All cables enter a robot through a box on its base. Heights are from the base's underside, x from its centreline.

- The base's flat face is 304 mm wide, from 6 to 211 high. It has a cable tunnel (x ±105, heights 50 to 140) and M6 threads at x ±122, heights 56 and 134. An earth screw on bare iron at x 80, height 156, must stay reachable from inside.
- A sheet panel closes the front with M5 screws at x ±136, heights 20, 95 and 164. Above 180 mm its lip bends back 60°. Its plugs reach 16 mm inside, and cables need 75 mm behind them.
- Inside are screwed a battery (M4, x −23 and 47, height 156), an earth bar (M4, x −105 and −51, height 152) and a cable shelf (M5, x ±35, height 34).
- Cement dust must stay out.
- 600 a year; tooling under €15,000.

One closed shell with many threads suits a casting, and at 600 a year a sand pattern and core box should stay within the tool limit. The material is A356.

The outline continues the base's face and narrows outward with 1° of draft. Walls are 6 mm and the floor 8 mm, which gives the M4 and M5 threads for battery, earth bar and shelf enough length right through. The box is 106 mm deep. Less the floor and the 16 mm of plugs, 82 mm is left for the cables to turn.

The roof slopes to follow the panel's bent lip. Six columns, 16 mm wide, stand in from the side walls and take the panel's M5 threads, so the rim itself can stay thin. Without draft, over their 98 mm the sand core would tear as it leaves its box. Their free sides and inner ends therefore have 1°, so that the upper four narrow from 16 mm at the rim to 12.5 mm at the floor. The lowest two run down into the bottom wall; a free underside with draft would leave a slit of up to 1.7 mm, too thin for core sand.

The floor's window matches the tunnel. Between x 62 and 105 it rises to 170 mm, which leaves the earth screw free on the base's bare iron. Floor and rim are faced for gaskets.

The model, in CadQuery:

```python
"""Connector box."""

import math
import cadquery as cq


def grid(xs, ys):
    return [(x, y) for x in xs for y in ys]


FOOT_PAD = 6
NECK_SECTION = [(-152, FOOT_PAD), (152, FOOT_PAD), (148, 184, 12), (122, 211, 12), (-122, 211, 12), (-148, 184, 12)]
TUNNEL = [(-105, 50, 15), (105, 50, 15), (105, 140, 15), (-105, 140, 15)]
BOX_DEPTH, BOX_WALL, BOX_FLOOR = 106, 6, 8  # the connector box; its x and y are the base's x and z
BOX_SLOPE, BOX_EAVE = 60, 180
BOX_SCREWS = grid((-122, 122), (56, 134))  # M6, cleared
BOX_CLEARANCE = 6.6
BOX_WINDOW = [*TUNNEL[:2], (105, 170, 12), (62, 170, 12), (62, 140, 8), TUNNEL[3]]
PANEL_SCREWS = grid((-136, 136), (20, 95, 164))  # M5, tapped blind
PANEL_THREAD, PANEL_DRILL = 5, 4.2
PANEL_THREAD_DEPTH, PANEL_DRILL_DEPTH = 11, 13
BATTERY_AT = (12, 156)
BATTERY_SCREWS = [(BATTERY_AT[0] + x, BATTERY_AT[1]) for x in (-35, 35)]  # M4
EARTH_BAR_SCREWS = [(-78 + x, 152) for x in (-27, 27)]  # M4
SHELF_SCREWS = grid((-35, 35), (34,))  # M5
DRAFT = 1


def outline(corners):
    """A wire through corners (x, y), or (x, y, radius) where they are rounded."""
    wire = cq.Wire.makePolygon([cq.Vector(*c[:2]) for c in corners], close=True)
    for x, y, radius in (c for c in corners if len(c) == 3):
        corner = min(wire.Vertices(), key=lambda v: math.hypot(v.X - x, v.Y - y))
        wire = wire.fillet2D(radius, [corner])
    return wire


def slab(wire, start, end, draft=0):
    """The outline drawn up from start to end, narrowing by the draft."""
    return cq.Workplane(obj=wire).toPending().extrude(end - start, taper=draft).translate((0, 0, start))


def roof(below=0):
    """What lies above the connector box's sloping roof."""
    slope = math.radians(BOX_SLOPE)
    on = cq.Plane(origin=(0, BOX_EAVE, BOX_DEPTH), xDir=(1, 0, 0), normal=(0, math.sin(slope), math.cos(slope)))
    return cq.Workplane(on).workplane(offset=-below).rect(400, 300).extrude(100 + below)


def connector_box_room():
    inside = outline(NECK_SECTION).offset2D(-BOX_WALL)[0]
    room = slab(inside, BOX_FLOOR, BOX_DEPTH + 3, draft=DRAFT).cut(roof(BOX_WALL))
    for x, y in PANEL_SCREWS:  # the columns narrow toward the floor, the way the core leaves its box
        sunk = 8 if y < 28 else 0  # the lowest two run down into the bottom wall
        column = (
            cq.Workplane("XY", origin=(x + math.copysign(10, x), y - sunk / 2, BOX_DEPTH + 1))
            .placeSketch(cq.Sketch().rect(36, 16 + sunk).vertices().fillet(7))
            .extrude(-(BOX_DEPTH + 1), taper=DRAFT)
        )
        room = room.cut(column)
    return room


box = (
    slab(outline(NECK_SECTION), -2, BOX_DEPTH + 2, draft=DRAFT)
    .cut(roof())
    .intersect(cq.Workplane("XY").box(400, 500, BOX_DEPTH, centered=(True, True, False)))
    .cut(connector_box_room())
    .cut(slab(outline(BOX_WINDOW), -3, BOX_FLOOR + 1))
)

# holes through the floor
for points, diameter in (
    (BOX_SCREWS, BOX_CLEARANCE),
    (BATTERY_SCREWS, 4),
    (SHELF_SCREWS, 5),
    (EARTH_BAR_SCREWS, 4),
):
    box = box.cut(cq.Workplane("XY").pushPoints(points).circle(diameter / 2).extrude(BOX_FLOOR))

# the panel screws' blind threads, down the columns
thread = (
    cq.Workplane("XZ")
    .polyline([
        (0, 0),
        (PANEL_THREAD / 2, 0),
        (PANEL_THREAD / 2, -PANEL_THREAD_DEPTH),
        (PANEL_DRILL / 2, -PANEL_THREAD_DEPTH),
        (PANEL_DRILL / 2, -PANEL_DRILL_DEPTH),
        (0, -PANEL_DRILL_DEPTH - 0.3 * PANEL_DRILL),
    ])
    .close()
    .revolve(360, (0, 0, 0), (0, 1, 0))
)
for x, y in PANEL_SCREWS:
    box = box.cut(thread.translate((x, y, BOX_DEPTH)))

result = box
```
